- Seals a filter fan's flange to a cabinet wall against dust and water jets (IP55).
- Seat: an endless track in the flange's back, 4.4 mm wide, on a 307 mm square centreline with 7 mm corner radii. Its floor is flat and lies 2.2 mm below the flange's back at mid-width; toward the sides the back falls away, and the track is only 1.6 mm deep there. At the sides and below it has no outer lip.
- The wall comes to rest 0.55 to 1.05 mm from the flange's back at mid-width, depending on the sheet.
- Snap tongues hold the unit against the seal, so it should push back with no more than about 130 N in all.
- It stays squeezed for years.
- 20,000 a year.

The space left between track floor and wall is 2.2 + 0.55 = 2.75 mm at the tightest and 3.25 mm at the loosest. A section 4.4 mm high is then squeezed by 38 to 26 %, enough to seal at both ends of the range.

Solid rubber would push far too hard at that squeeze. I use soft polyurethane foam with a closed skin, about 15 kPa at 25 %. Over some 5,300 mm² that is 80 N; the force at the tight end must be measured.

It is foamed in a shut mould as one endless ring, so there is no joint to leak. The flat foot, 4.4 mm wide, is bonded into the track, which matters where the outer lip is missing. The two upper edges are rounded by 2 mm, so first contact is a narrow crown. The section is constant round the corners.

CAD program (OpenSCAD, mm):

```openscad
// Gasket.

$fn = 96;

GASKET = 307;
GASKET_R = 7;
GASKET_W = 4.4;
GASKET_H = 4.4;  // the wall squeezes this height by 26 to 38%
GASKET_CROWN = 2;

// the section, upright on y = 0, with its two top corners rounded
module gasket_section() {
    x = GASKET_W / 2 - GASKET_CROWN;
    y = GASKET_H - GASKET_CROWN;
    polygon(concat(
        [[-GASKET_W / 2, 0], [GASKET_W / 2, 0]],
        [for (a = [0:5:90]) [x + GASKET_CROWN * cos(a), y + GASKET_CROWN * sin(a)]],
        [for (a = [90:5:180]) [-x + GASKET_CROWN * cos(a), y + GASKET_CROWN * sin(a)]]
    ));
}

// one corner and the straight side next to it
module gasket_quarter() {
    corner = GASKET / 2 - GASKET_R;
    translate([corner, corner, 0]) {
        rotate_extrude(angle = 90)
            translate([GASKET_R, 0]) gasket_section();
        rotate([90, 0, 0])
            linear_extrude(height = 2 * corner)
                translate([GASKET_R, 0]) gasket_section();
    }
}

module gasket() {
    union() {
        for (a = [0:90:270])
            rotate([0, 0, a]) gasket_quarter();
    }
}

gasket();
```
